- Holds the switch that tells a 3D printer's head where its sideways travel ends.
- Datum: the axis of the cross-drive motor; x inboard, y to the rear.
- Sits between the motor's face (35 square, M3 on a 26 square, pilot 22 across and 2 high) and a flat plastic floor with the same holes.
- Switch module: two M3 holes 15 apart along x. The plunger switches 4.5 beyond the inboard hole, 8 to the rear of their line. The module hangs beside the motor on 8 mm spacers; its board reaches 4 forward of the holes.
- Trigger: the edge of a sheet on the head, arriving at x 28, y 31. It may overrun by 1.
- No load to speak of; vibration.
- 3,000 needed yearly.

Since the motor's screws already clamp this spot, a flat plate under them needs no fixing of its own. It is 3.04 mm aluminium, laser-cut: a 37 square with a 22.3 hole for the pilot and four 3.3 holes. The thickness takes the whole 2 mm pilot.

The switch's holes follow from the trigger: 28 - 4.5 = 23.5 inboard, and 31 - 8 = 23 to the rear. There the module's board clears the motor by about 1.4. A strip 9 wide along the square's rear edge carries them and reaches out inboard. It ends at x 27, so the head can overrun by 1 before it meets anything hard.

The two holes are drilled and tapped M3 in a jig after cutting. The sheet gives six turns of thread, enough for a switch, and no nuts have to be held above the plate.

The part in OpenSCAD (millimetres):

```openscad
// Switch plate. The origin is on the motor's axis, with z = 0 on its face. y runs to the rear as in the brief, but x runs outboard, so what lies inboard has a negative x.

$fn = 96;

M3 = 3;
M3_CLEAR = 3.3;
CORNER_R = 2;
X_MOTOR = [35, 26, 28];
SPIGOT_D = 22;
Y_ROD_X = 130;
TRAVEL = 150;
X_MOTOR_IN = 3;
X_MOTOR_X = Y_ROD_X - X_MOTOR_IN;
IDLER_T = 3.04;
END_PLATE = 37;
FAN_BACK = 30;
FAN_SHEET = 1.9;
FAN_BRACKET_W = 48;
OVERRUN = 1;  // of X and Y past each end of the build space, before anything hard meets
SWITCH_PITCH = 15;
SWITCH_TIP = 4.5;
SWITCH_SIDE = 8;
X_SWITCH = [TRAVEL / 2 + FAN_BRACKET_W / 2 + SWITCH_TIP - X_MOTOR_X, FAN_BACK + FAN_SHEET / 2 - SWITCH_SIDE];  // from the X motor's axis

function square_points(pitch) = [for (y = [-pitch / 2, pitch / 2], x = [-pitch / 2, pitch / 2]) [x, y]];

function switch_taps() = [for (dx = [0, SWITCH_PITCH]) [X_SWITCH[0] + dx, X_SWITCH[1]]];

module round_holes(points, d) {
    for (p = points)
        translate(p) circle(d = d);
}

// Rounds outer and inner corners alike
module fillet(r) {
    offset(r = r) offset(r = -2 * r) offset(delta = r) children();
}

side = END_PLATE / 2;
x = X_SWITCH[0];
y = X_SWITCH[1];
tip = x - SWITCH_TIP + OVERRUN;

linear_extrude(IDLER_T)
    difference() {
        fillet(CORNER_R)
            polygon([
                [-side, -side], [side, -side], [side, y + 4.5],
                [tip, y + 4.5], [tip, y - 4.5], [-side, y - 4.5]
            ]);
        round_holes([[0, 0]], SPIGOT_D + 0.3);
        round_holes(square_points(X_MOTOR[1]), M3_CLEAR);
        round_holes(switch_taps(), M3);
    }
```
